- Carries 2887 A from the inner end of a copper-foil coil to a shared star bar; about 54 kA for 2 s in a fault.
- Datum: the coil's axis and mid-height; distances toward the front.
- The foil, 470 mm high and 1.8 mm thick, is welded to this piece along its full height and then wound over it. Behind it is a paper tube with a flat 80 mm wide, 162 mm from the axis.
- Above the coil it passes through a notch 84 mm wide in a beam whose top is at 285 mm.
- The bar from the foil's outer end, at 231 V to this one, comes up through the same notch, with its rear face 206.5 mm from the axis. It turns forward on the beam with an outer radius of 24 mm, and its top is at 297 mm.
- A steel clamp then blocks the way up: underside at 327 mm, front face 213 mm from the axis.
- The star bar's rear face is 234 mm from the axis, from 308 to 388 mm high. The joint is brazed.
- Under oil at up to about 100 °C.
- 600 a year, three in each transformer.

Welding, brazing and 2887 A all point to plain copper, left bare. The bar is 80 mm wide, the full flat of the tube, and 12 mm thick. That gives 3.0 A/mm², and about 42 K of heating in a 2 s fault.

It starts at the foil's lower edge, so the weld runs over all 470 mm. To get round the clamp it is cranked: up, 60 mm forward, and up again to 388 mm. The level leg lies between 305 and 317 mm, 20 mm above the beam and 10 mm under the clamp. Where it turns up again, it clears the bend of the foil's other bar by 11.6 mm. The upper leg passes 9 mm in front of the clamp and lies flat on the star bar.

Both bends have an inner radius of 12 mm, one thickness. Above the second bend 59 mm of flat face is left for brazing, 80 × 59 = 4700 mm², which carries 0.6 A/mm².

The part in build123d (millimetres):

```python
"""Start bar. It is welded along the foil's end, and goes up from the coil's foot, out under the clamp, and up again.
The origin is at the coil's mid-height, in the middle of the lower leg's thickness, 168 mm in front of the coil's axis; the front is toward -Y."""

from types import SimpleNamespace as Sizes
from build123d import *

BASE_H = 120
FLOOR_T = 8
FLOOR_Z = BASE_H + FLOOR_T
WINDOW_H = 534
PACKETS = ((200, 113), (190, 124), (175, 135), (155, 144), (135, 150), (110, 154), (80, 157))  # strip width, half depth
CORE_W = PACKETS[0][0]
FOOT_T = 10
FOOT_PAD_T = 3
CUSHION_H = 10
FOOT_Z = FLOOR_Z + CUSHION_H
LOWER_YOKE_Z = FOOT_Z + FOOT_T + FOOT_PAD_T + CORE_W / 2
UPPER_YOKE_Z = LOWER_YOKE_Z + WINDOW_H + CORE_W
COIL_Z = (LOWER_YOKE_Z + UPPER_YOKE_Z) / 2
CORNER_Y = 94
LV_H = 470
LV_INNER = (68, 74.5)
BAR_W = 80
BAR_T = 12
START_Y = -CORNER_Y - LV_INNER[0] - BAR_T / 2
STAR_Y, STAR_Z = -240, 966
START_CRANK = Sizes(out=START_Y - STAR_Y - BAR_T, knee_z=929, top_z=STAR_Z + BAR_W / 2)


def outline(corners, plane=Plane.XY):
    """A face through corners (u, v), or (u, v, radius) where one is rounded."""
    turn = sum(a[0] * b[1] - b[0] * a[1] for a, b in zip(corners, [*corners[1:], corners[0]]))
    with BuildSketch(plane) as sketch:
        Polygon(*[c[:2] for c in (corners if turn > 0 else corners[::-1])], align=None)
        for u, v, radius in (c for c in corners if len(c) == 3):
            fillet(sketch.vertices().sort_by_distance((u, v, 0))[0], radius)
    return sketch.sketch


half, out, knee, top = BAR_T / 2, START_CRANK.out, START_CRANK.knee_z - COIL_Z, START_CRANK.top_z - COIL_Z
with BuildPart() as bar:
    extrude(outline([(half, -LV_H / 2), (half, knee + half, 2 * BAR_T), (half - out, knee + half, BAR_T), (half - out, top), (-half - out, top),
                     (-half - out, knee - half, 2 * BAR_T), (-half, knee - half, BAR_T), (-half, -LV_H / 2)], Plane.YZ), BAR_W / 2, both=True)

result = bar.part
```
